Cover wanted for the nut end of a robot's elbow pivot. It keeps dust, coolant and sleeves off the turning joint's lock nut, and comes off when the bearings are serviced.

All heights are from the flat face of the ear it sits on, which is 140 mm across.

- Lock nut: 80 mm across, from 3 to 14 mm.
- The threaded pin end stands out to 18 mm.
- Six M8 threads, 17 mm deep, on a 110 mm circle, the first at 0°.
- It moves with the forearm, so light weight helps, and nothing should catch passing cables.
- No load beyond a knock.
- 600 a year.

It is a round pot over a nut, so turning from bar is the shortest way; 600 a year would not repay a pattern for so simple a shape. Aluminium 6061-T6 keeps it light and takes a knock better than a thin pressing.

The pocket is 86 mm wide and 21 deep, which clears the nut by 3 mm all round and the pin's end by 3 mm. A 5 mm floor makes the height 26 mm.

The outside is 129 mm, inside the ear's face, and leaves 2 mm of metal outside the counterbores. Those are 15 mm wide and 9 deep and take the whole screw heads, so nothing stands out to catch a cable. Toward the pocket the counterbores keep 4.5 mm of wall. With 17 mm under the heads, M8 × 30 screws reach 13 mm into the ear and stop short of the thread's end. The outer edge has a 1 mm chamfer.

CAD program (CadQuery, mm):

```python
"""Elbow cap."""

import cadquery as cq

result = (
    cq.Workplane("XY")
    .circle(129 / 2)
    .extrude(26)
    .faces("<Z")
    .workplane()
    .circle(86 / 2)
    .cutBlind(-21)
    .faces("<Z or >Z")
    .edges()
    .chamfer(1)
    .copyWorkplane(cq.Workplane("XY", origin=(0, 0, 26)))
    .polarArray(55, 0, 360, 6)
    .cboreHole(9, 15, 9)
)
```
